Two sensors ride on the side of a telescopic crane boom: a draw-wire encoder for its length and an inclinometer for its angle. They need a mounting on the tube's wall. The origin is the encoder's centre, with y up along the boom.

- The wall is flat and 8 mm thick. The first extension slides 10 mm behind it, and its pads pass here when it is fitted, so nothing may break through.
- Room across: from x = −90 mm, where a lug ends, to +77 mm, where the tube's corner begins. Between them, along x = −60 mm, runs the weld that joins the tube's two halves.
- Encoder: 1.3 kg, M6 screws at (0, ±66), body 130 mm wide.
- Inclinometer: 0.12 kg, M6 screws at (±33.5, −150).
- Both have 6 mm feet and M6 × 12 screws.
- Road vibration and washing; 60 a year.

Since the wall may not be pierced, the threads need steel of their own. A 12 mm S355 plate welded to the tube gives it: the screws reach 6 mm deep, one thread diameter, and stop 6 mm short of the tube.

One plate carries both sensors, so their positions come from a single laser cutting and not from two pieces lined up by hand. At 130 mm, the width of the encoder's body, it would stay clear of the lug and the tube's corner, but lap 5 mm over the tube's seam: it would rock on the bead, and its own weld would run into the seam. So its left edge stands at x = −45 mm. That makes it 110 mm wide and leaves 15 mm to the seam's middle; the encoder overhangs by 20 mm, and the inclinometer's left screw sits 11.5 mm from the edge. In length it runs from 90 mm above the encoder's centre to 190 mm below. That leaves 24 mm beyond the top screw and 40 mm beyond the inclinometer's.

The laser only marks the four holes, since 5 mm is too small for it to cut cleanly through 12 mm of steel; they are drilled 5 mm and tapped M6. The model below draws them at 6 mm, the thread's outside diameter. The plate is painted with the boom, with its threads masked.

The part in build123d (millimetres):

```python
"""Sensor pad."""

from build123d import *

PLATE = 12
SENSOR_STEP = 150
EAR = 11
HOUSINGS = {"Base valve": (140, 120, 120, 8), "Main valve": (400, 160, 130, 8), "Head valve": (260, 120, 100, 8), "Gripper valve": (130, 80, 90, 8),
            "Oil cooler": (340, 300, 100, 8), "Return filter": (200, 110, 100, 8), "Grease pump": (130, 110, 130, 8),
            "Controller": (170, 110, 45, 6), "Camera switch": (130, 60, 40, 6), "Field node": (180, 64, 40, 6), "Sensor box": (116, 60, 35, 6),
            "Inclinometer": (45, 40, 25, 6), "Wire encoder": (110, 130, 70, 6), "Truck socket": (50, 50, 40, 6)}


def outline(points):
    """A polygon; a third number rounds that corner."""
    with BuildSketch(mode=Mode.PRIVATE) as shape:
        Polygon(*[p[:2] for p in points], align=None)
        for x, y, radius in (p for p in points if len(p) == 3):
            fillet(shape.vertices().sort_by_distance((x, y, 0))[0], radius)
    return shape.sketch


def rectangle(x0, x1, y0, y1, *radius):
    return [(x0, y0, *radius), (x1, y0, *radius), (x1, y1, *radius), (x0, y1, *radius)]


def shifted(spots, dx=0, dy=0):
    return [(x + dx, y + dy, *rest) for x, y, *rest in spots]


def ears(name, at=(0, 0), across=False):
    """Where the screws of a bought housing go: two, or four on a wide one."""
    length, width = HOUSINGS[name][:2]
    spots = [(s * (length / 2 + EAR), y) for s in (-1, 1) for y in ((0,) if width < 135 else (25 - width / 2, width / 2 - 25))]
    return shifted([(-y, x) for x, y in spots] if across else spots, *at)


t = PLATE
edge = rectangle(-45, 65, -190, 90)  # the left edge stays 15 from the middle of the tube's seam
holes = {6: ears("Wire encoder", (0, 0), True) + ears("Inclinometer", (0, -SENSOR_STEP))}  # M6 threads at their outside diameter: drilled 5 and tapped
windows = None

with BuildPart() as piece:
    with BuildSketch():
        if isinstance(edge, list):
            add(outline(edge))
        else:
            Circle(edge / 2)
        for d, centres in (holes or {}).items():
            with Locations(*centres):
                Circle(d / 2, mode=Mode.SUBTRACT)
        for size, centres in (windows or {}).items():
            with Locations(*centres):
                RectangleRounded(*size, mode=Mode.SUBTRACT)
    extrude(amount=t)

result = piece.part
```
